This plate is the floor of a small camera drone, 10,000 a year; from the craft's centre, x aft, it lies on four arms 6 mm wide that run out from that centre at 45 degrees, each held by an M2 screw 18.4 mm out, which also holds a 1.5 mm aluminium brace under the arms' inner ends, and it carries a circuit board on four M2 screws 18.4 mm out along both axes. M2 screws hold posts at x −25.4, y ±9.2 and x 41.7, y ±10, two upright cheeks 1.5 mm thick, inner faces at y ±8, each enter it with a 6 mm tab centred at x −34.4, and a USB socket 2.5 by 7.5 mm faces down at x 14.5. A 9.6 mm lens, pivoted at x −36 and 7.5 mm above the plate, reaches 9.7 mm forward at its rim and tilts 35 degrees, while a hard landing pushes up on a motor, 71.5 mm out, with 20 N.

Many things bolt to this floor, yet it must weigh little, so I rout it from 1.5 mm phenolic laminate, half as dense as aluminium and an insulator under the circuit board.

The outline follows the screws. Lobes over the arms end about 21.3 mm out. An arm pushed up at its motor presses its inner end down on the brace, at the centre, and bears on that edge with 20 × 71.5 / 21.3 = 67 N, but only about 3 mm beyond its screw; a drop test must show that the edge holds. Ears at the sides carry the board's outer screws.

The nose is notched back to about x −39 for the lens. A window of 7.4 by 10.4 mm takes the USB socket. Three triangular windows and three slots, 2 mm wide, remove weight elsewhere.

The cheeks' slots are 1.55 mm wide with round ends, as a cutter leaves them, and the tabs' corners touch those ends. Screw holes are 2.2 mm.

The model, in CadQuery:

```python
"""Bottom plate."""

import math
import cadquery as cq

PLATE_T = 1.5
M2_CLEAR = 2.2
STACK_PITCH = 26  # flight board's square of screws; the arm screws make the same square, turned 45 degrees
SCREW_R = STACK_PITCH / math.sqrt(2)
PLATE_WINDOW = (15.3, 9.5)
WINDOW_R = 0.6
USB_WINDOW = (7.4, 10.4)
USB_WINDOW_X = 12.3
SLOT_W, SLOT_Y = 2, 5
TAIL_SLOTS = [(20, 38.7, SLOT_Y), (24, 38.7, 0), (20, 38.7, -SLOT_Y)]
FRONT_POST, REAR_POST = (-25.4, 9.2), (41.7, 10)
POSTS = [(x, side * y) for x, y in (FRONT_POST, REAR_POST) for side in (-1, 1)]
NOSE = [(-37.6, 0, 10), (-42.3, 8, 1.2), (-42.3, 10.4, 1.2), (-21, 13.6, 3)]
BOTTOM_OUTLINE = [*NOSE, (-17.2, 11.8, 1.5), (-14.6, 16.3, 2.8), (-7.2, 15, 4), (0, 22.7, 3.4), (7.2, 15, 4), (14.6, 16.3, 2.8),
                  (17.2, 10.5, 1.5), (43.9, 12.3, 2.1), (43.9, 8.4, 1.5), (39.2, 0, 12)]
CHEEK_Y, CHEEK_PLAY = 8, 0.05  # inner face; the slots are wider than the tabs by the play
TAB_X = -34.4
TAB_L = 6


def outline(corners):
    """A polygon of (x, y, radius) with each corner rounded."""
    points = [(x, y) for x, y, _ in corners]
    shape = cq.Sketch().polygon([*points, points[0]])
    for x, y, radius in corners:
        shape = shape.reset().vertices(cq.NearestToPointSelector((x, y, 0))).fillet(radius)
    return shape.reset()


def both_sides(half):
    return half + [(x, -y, r) for x, y, r in reversed(half) if y]


def triangle(apex, base):
    half = abs(base - apex)
    return outline([(apex, 0, WINDOW_R), (base, half, WINDOW_R), (base, -half, WINDOW_R)])


def slots(body, rows):
    for start, end, y in rows:
        body = body.pushPoints([((start + end) / 2, y)]).slot2D(end - start, SLOT_W).cutBlind(PLATE_T)
    return body


def tab_slots(body):
    """A tab's four corners touch the round ends."""
    width = PLATE_T + CHEEK_PLAY
    length = TAB_L - math.sqrt(width ** 2 - PLATE_T ** 2) + width
    return (
        body.pushPoints([(TAB_X, CHEEK_Y + PLATE_T / 2), (TAB_X, -CHEEK_Y - PLATE_T / 2)])
        .slot2D(length, width)
        .cutBlind(PLATE_T)
    )


plate = cq.Workplane("XY").placeSketch(outline(both_sides(BOTTOM_OUTLINE))).extrude(PLATE_T)

window = cq.Workplane("XY").placeSketch(triangle(*PLATE_WINDOW)).extrude(PLATE_T)
for angle in (90, 180, 270):
    plate = plate.cut(window.rotate((0, 0, 0), (0, 0, 1), angle))

usb_window = (
    cq.Workplane("XY")
    .center(USB_WINDOW_X, 0)
    .rect(*USB_WINDOW)
    .extrude(PLATE_T)
    .edges("|Z")
    .fillet(1.1)
)
plate = plate.cut(usb_window)

plate = slots(plate, TAIL_SLOTS)
plate = tab_slots(plate)

plate = (
    plate.polarArray(SCREW_R, 0, 360, 8)  # stack screws and arm screws in turn
    .circle(M2_CLEAR / 2)
    .cutBlind(PLATE_T)
    .pushPoints(POSTS)
    .circle(M2_CLEAR / 2)
    .cutBlind(PLATE_T)
)

result = plate
```
